The deck is the chassis of a small solar car, 3,000 a year, and a hand may lean on it with 50 N at y 163 (mm from the middle of its upper rear edge: x right, y ahead, z up). It carries 6.35 bearing tubes outward from x ±33.9 at y 17 and 203.2, z −7.4; a 24.2 motor at y 23.5, z 11.6, from x −8 rightward, geared within 0.15 to a 33 gear at x −18, y 17; 6 mm posts at x ±38, ±46, y 6.7, 260; a 4.8 wall at y 133.4; a 40 x 3 tenon at y 212; a 40 mm ball at x −2.5, y 74, held to 0.8 g rearward, with 3 mm pegs at x −19.6, 14.6, y 87.4; 1.8 screw eyes at y 42, 245; and a 12.7 switch at the left edge, y 52. Rear wheels leave 114 of width.

The gear mesh decides how this board is cut. Motor cradle (0.5 mm deep) and tube grooves (0.6 mm deep) are routed from opposite sides, but both are measured from the underside, so their floors stay 3.7 mm apart on any sheet. The sheet's thickness still tells on the cradle's depth. In a 5 mm sheet it is 0.7 mm deep, where the can is 8.1 mm wide and the cradle only 7: the can rides on the edges, 0.18 mm too high, and the mesh is 0.17 mm out. In a 4.6 mm sheet it is 0.3 mm deep, and the can may shift 0.8 mm sideways, which puts the mesh 0.27 mm out. Both miss the 0.15, so the sheet must be sanded to between 4.75 and 4.9 mm before it is routed. A cross slot ends each groove in a flat wall that stops the tube.

Spruce, 101.6 mm wide and 4.8 thick, is light and strong along its length. The wall's housing is 1.6 mm deep and leaves 3.2 mm. There the hand's load gives 1,270 N·mm / 173 mm³ = 7.3 MPa.

Post and peg sockets are blind, 3.8 mm deep, so that their floors set the heights. Only 1 mm of wood remains below them.

The ball sits in a 23 mm hole with a 1 mm chamfer. Its rim radius of 12.5 mm, under a centre 15.6 mm up, holds it to 0.8 g. A notch of 15.9 x 38.1 mm lets the gear through.

CAD program (CadQuery, mm):

```python
"""Deck."""

import math
import cadquery as cq

DECK_L, DECK_W, DECK_T = 266.7, 101.6, 4.8
NOTCH_W, NOTCH_L, NOTCH_FROM_EDGE = 15.9, 38.1, 25.4
NOTCH_R = 1.5  # the router's corner
NOTCH_X = -DECK_W / 2 + NOTCH_FROM_EDGE + NOTCH_W / 2
GLUE_PLAY, SHEET_PLAY = 0.2, 0.4  # room for paint and glue round a dowel, and round sheet of uneven thickness
WALL_Y = DECK_L / 2
DADO_DEPTH, DADO_W = 1.6, DECK_T + SHEET_PLAY  # housing for the wall; the hot melt gives when the deck swells
HEAD_Y = 212
HEAD_T = 3
HEAD_TENON_W = 40
MORTISE_W = HEAD_T + SHEET_PLAY
LEAD_IN = 0.3
DOWEL_D, DOWEL_PITCH = 6, 8
POST_X, POST_INSET = 42, 6.7
REAR_POST_Y, FRONT_POST_Y = POST_INSET, DECK_L - POST_INSET
SOCKET_D, SOCKET_DEPTH = DOWEL_D + GLUE_PLAY, 3.8  # the dowels stand at full section on the floors of blind sockets
DOWEL_XS = [side * POST_X + half * DOWEL_PITCH / 2 for side in (-1, 1) for half in (-1, 1)]
AXLE_D = 3.175
AXLE_L = 142
REAR_AXLE_Y, FRONT_AXLE_Y = 17, DECK_L - 63.5
SLEEVE_D, SLEEVE_BORE, SLEEVE_L = 6.35, 3.3, 25  # 1/4 inch nylon tube, reamed
GROOVE_W, GROOVE_DEPTH = 3.8, 0.6  # each sleeve lies on the floor and between the edges of a groove under the deck
GROOVE_END_W, GROOVE_END_L = 3, 12  # the groove ends in a cross slot, whose wall stops the sleeve
AXLE_Z = -DECK_T + GROOVE_DEPTH - SLEEVE_D / 2
END_FLOAT = 0.6  # at each wheel
HUB_L = 11.5
HUB_X = AXLE_L / 2 - HUB_L  # inner end of each wheel's hub
SLEEVE_X = HUB_X - END_FLOAT - SLEEVE_L  # inner end of each sleeve
MODULE = 0.8
PINION_TEETH = 10
GEAR_TEETH = 40
CENTRES = MODULE * (PINION_TEETH + GEAR_TEETH) / 2 + (SLEEVE_BORE - AXLE_D) / 2  # motor to sleeves: under the car's weight the axle runs at the top of their bores
MOTOR_X = -8
CAN_D = 24.2
CAN_L = 28.5
CRADLE_W, CRADLE_DEPTH = 7, 0.5  # the can lies on the floor and between the edges of a cradle in the deck, which sets the mesh
MOTOR_Z = CAN_D / 2 - CRADLE_DEPTH
MESH_ANGLE = math.degrees(math.acos((MOTOR_Z - AXLE_Z) / CENTRES))  # the pinion stands so far ahead of upright
MOTOR_Y = REAR_AXLE_Y + CENTRES * math.sin(math.radians(MESH_ANGLE))
COVER_L = 2
MOTOR_L = CAN_L + COVER_L
CRADLE_END = MOTOR_X + MOTOR_L + GLUE_PLAY
SWITCH_Y = 52
SWITCH_L = 12.7
REBATE_W, REBATE_L, REBATE_DEPTH = SWITCH_L + GLUE_PLAY, 11, 0.5  # in the deck's edge; it takes the finger's push
BALL_D = 40
BALL_X = -2.5
BALL_Y = 74
SEAT_D, SEAT_CHAMFER = 23, 1
PEG_D = 3
PEG_ANGLE = 52
PEG_PLAY = 0.2
PEG_R = (BALL_D + PEG_D) / 2 + PEG_PLAY
PEG_PLACES = [(BALL_X + side * PEG_R * math.sin(math.radians(PEG_ANGLE)), BALL_Y + PEG_R * math.cos(math.radians(PEG_ANGLE))) for side in (-1, 1)]
EYE_YS = (42, 245)
EYE_PILOT = 1.1
SIDES, AXLE_YS = (-1, 1), (REAR_AXLE_Y, FRONT_AXLE_Y)

notch = (
    cq.Workplane("XY")
    .box(NOTCH_W, 2 * NOTCH_L, 4 * DECK_T)
    .edges("|Z")
    .fillet(NOTCH_R)
    .translate((NOTCH_X, 0, 0))
)

# cradle for the motor, open to the notch
cradle = (
    cq.Workplane("XY")
    .box(CRADLE_END - NOTCH_X, CRADLE_W, 2 * CRADLE_DEPTH)
    .edges("|Z")
    .fillet(NOTCH_R)
    .translate(((CRADLE_END + NOTCH_X) / 2, MOTOR_Y, 0))
)

# rebate for the switch
rebate = (
    cq.Workplane("XY")
    .box(2 * REBATE_L, REBATE_W, 2 * REBATE_DEPTH)
    .edges("|Z")
    .fillet(NOTCH_R)
    .translate((-DECK_W / 2, SWITCH_Y, 0))
)

# grooves for the sleeves
grooves = (
    cq.Workplane("XY", origin=(0, 0, -DECK_T))
    .pushPoints([(side * DECK_W / 2, y) for side in SIDES for y in AXLE_YS])
    .rect(DECK_W - 2 * SLEEVE_X - GROOVE_END_W, GROOVE_W)
    .extrude(GROOVE_DEPTH)
    .pushPoints([(side * (SLEEVE_X + GROOVE_END_W / 2), y) for side in SIDES for y in AXLE_YS])
    .slot2D(GROOVE_END_L, GROOVE_END_W, 90)
    .extrude(GROOVE_DEPTH)
)

deck = (
    cq.Workplane("XY")
    .pushPoints([(0, DECK_L / 2)])
    .rect(DECK_W, DECK_L)
    .extrude(-DECK_T)
    .cut(notch)
    .pushPoints([(0, HEAD_Y)])
    .slot2D(HEAD_TENON_W + MORTISE_W, MORTISE_W)
    .cutThruAll()
    .pushPoints([(0, WALL_Y)])
    .rect(DECK_W, DADO_W)
    .cutBlind(-DADO_DEPTH)
    .cut(cradle)
    .cut(rebate)
    .pushPoints([(x, y) for x in DOWEL_XS for y in (REAR_POST_Y, FRONT_POST_Y)])
    .cskHole(SOCKET_D, SOCKET_D + 2 * LEAD_IN, 90, SOCKET_DEPTH)
    .pushPoints(PEG_PLACES)
    .cskHole(PEG_D + GLUE_PLAY, PEG_D + GLUE_PLAY + 2 * LEAD_IN, 90, SOCKET_DEPTH)
    .pushPoints([(BALL_X, BALL_Y)])
    .cskHole(SEAT_D, SEAT_D + 2 * SEAT_CHAMFER, 90)
    .pushPoints([(0, y) for y in EYE_YS])
    .hole(EYE_PILOT)
    .cut(grooves)
)

result = deck
```
